This is the outer bearing of a pool cleaner's brush, at the chassis's side wall. From the wall's outer face inward, the wall is 3.3 mm thick 14 mm below the axis and, by the 0.6° draft of its inner face, 3.05 mm thick 14 mm above it; it has a 22.3 mm hole with a keyway 3.4 mm wide that reaches 13.3 mm from the axis; the brush roller's end face follows at 7 mm, and an acetal journal tapering from 15.94 to 15.8 mm passes through. The journal turns at 130 rpm with about 30 N on it, wetted by sandy, chlorinated water, and 40,000 bushes are needed a year, fitted by hand from inside.

Load and speed are low: 30 N over 16 x 6.5 mm is 0.3 MPa, at 0.11 m/s. A plain plastic bush running wet is enough, and a ball bearing here would sit in sand. The bush is down as acetal, though, like the journal, and acetal wears many times faster against itself than against an unlike plastic. Before it is made, its material must change to PBT, which runs well on acetal; the shape can stay.

The body is 22 mm across and fills the wall's hole. A 28 mm flange, 3.2 mm thick, bears on the wall's inner face at its lower edge, stands 0.3 mm off it at the top, where the wall is thinner, and ends 0.5 mm short of the roller. Wall and roller therefore trap the bush, and it needs no screw or clip. A 3 mm key stops it from turning with the journal.

The bore tapers from 16.2 to 16.06 mm, the same way as the journal, which leaves about 0.13 mm all round. That taper is also the draft on the core pin. The mould parts at the flange's seat.

The part in build123d (millimetres):

```python
"""Brush bush."""

import math
from build123d import *

DRAFT = 1
FINE = 0.6  # draft of deep faces and of seats
AXLE_Z = 69
MODULE = 2
RING_TEETH = 50
BRUSH_TEETH = 12
BRUSH_ANGLE = 52
BRUSH_REACH = MODULE * (RING_TEETH - BRUSH_TEETH) / 2
BRUSH_Z = AXLE_Z - BRUSH_REACH * math.sin(math.radians(BRUSH_ANGLE))
ROLLER_END = 133
BUSH_D = 22
BUSH_FLANGE = 28
JOURNAL_D = 16
CHASSIS_X = 140
FLOOR_Z = 10


def plane_at(along, at, level, way=1):
    """The plane square to an axis at that level; at gives the other two coordinates, in x, y, z order."""
    origin, normal = list(at), [0, 0, 0]
    origin.insert("XYZ".index(along), level)
    normal["XYZ".index(along)] = way
    return Plane(origin, x_dir=(0, 1, 0) if along == "X" else (1, 0, 0), z_dir=normal)


def lean(height, draft=DRAFT):
    return abs(height) * math.tan(math.radians(draft))


def grown(points, by):
    """A polygon with every side moved outward."""
    turn = math.copysign(1, sum(a[0] * b[1] - b[0] * a[1] for a, b in zip(points, points[1:] + points[:1])))
    out = []
    for a, b, c in zip(points[-1:] + points[:-1], points, points[1:] + points[:1]):
        m, n = (Vector(q[1] - p[1], p[0] - q[0]).normalized() * turn for p, q in ((a, b), (b, c)))
        out.append(tuple(Vector(b) + (m + n) * by / (1 + m.dot(n)))[:2])
    return out


def outline(points, along="Z", level=0, r=0):
    """A flat face square to an axis; r rounds all its corners, or each by its own radius."""
    spots = [plane_at(along, p, level).origin for p in points]
    face = Face(Wire.make_polygon(spots))
    for corner, radius in zip(spots, r if isinstance(r, (list, tuple)) else [r] * len(spots)):
        if radius:
            face = face.fillet_2d(radius, [face.vertices().sort_by_distance(corner)[0]])
    return face


class Prism(BasePartObject):
    """An outline drawn out along an axis from root to tip, narrowing by the draft."""

    def __init__(self, points, root, tip, along="Z", draft=DRAFT, r=0, mode=Mode.ADD):
        first, less = outline(points, along, root, r), lean(tip - root, draft)
        if draft:
            last = outline(grown(list(points), -less), along, tip, [k and max(k - less, 0.1) for k in r] if isinstance(r, (list, tuple)) else r and max(r - less, 0.1))
            solid = Solid.make_loft([first.outer_wire(), last.outer_wire()], ruled=True)
        else:
            solid = Solid.extrude(first, plane_at(along, (0, 0), tip - root).origin)
        super().__init__(solid, mode=mode)


class Rib(Prism):
    """A drafted block between two values of each coordinate; those along its axis are root and tip."""

    def __init__(self, x, y, z, along="Z", draft=DRAFT, r=0, mode=Mode.ADD):
        spans = [x, y, z]
        root, tip = spans.pop("XYZ".index(along))
        (u0, u1), (v0, v1) = map(sorted, spans)
        super().__init__([(u0, v0), (u1, v0), (u1, v1), (u0, v1)], root, tip, along, draft, r, mode)


class Boss(BasePartObject):
    """Round bosses or holes along an axis, d across at the root, narrowing by the draft; at: one place or a list."""

    def __init__(self, at, d, root, tip, along="Z", draft=DRAFT, mode=Mode.ADD):
        planes = [plane_at(along, spot, root, math.copysign(1, tip - root)) for spot in (at if isinstance(at, list) else [at])]
        height = abs(tip - root)
        solids = [Solid.make_cone(d / 2, d / 2 - lean(height, draft), height, p) if draft else Solid.make_cylinder(d / 2, height, p) for p in planes]
        super().__init__(Part(solids), mode=mode)


def wall_x(z):
    """The drafted inner face of the chassis's side."""
    return CHASSIS_X - 3.5 + lean(z - FLOOR_Z, FINE)


BUSH_SEAT = wall_x(BRUSH_Z - BUSH_FLANGE / 2) - CHASSIS_X

# Outer bearing of the brush; its flange is shut in between the roller and the chassis's side, from whose outer face its own z runs
end, seat = ROLLER_END + 0.5 - CHASSIS_X, BUSH_SEAT
with BuildPart() as bush:
    Boss((0, 0), BUSH_FLANGE, seat, end)
    Boss((0, 0), BUSH_D, seat, 0)
    Rib((BUSH_D / 2 - 1, BUSH_D / 2 + 2), (-1.5, 1.5), (seat, 0))
    Boss((0, 0), JOURNAL_D + 0.2, 0, end, draft=FINE, mode=Mode.SUBTRACT)

result = bush.part
```
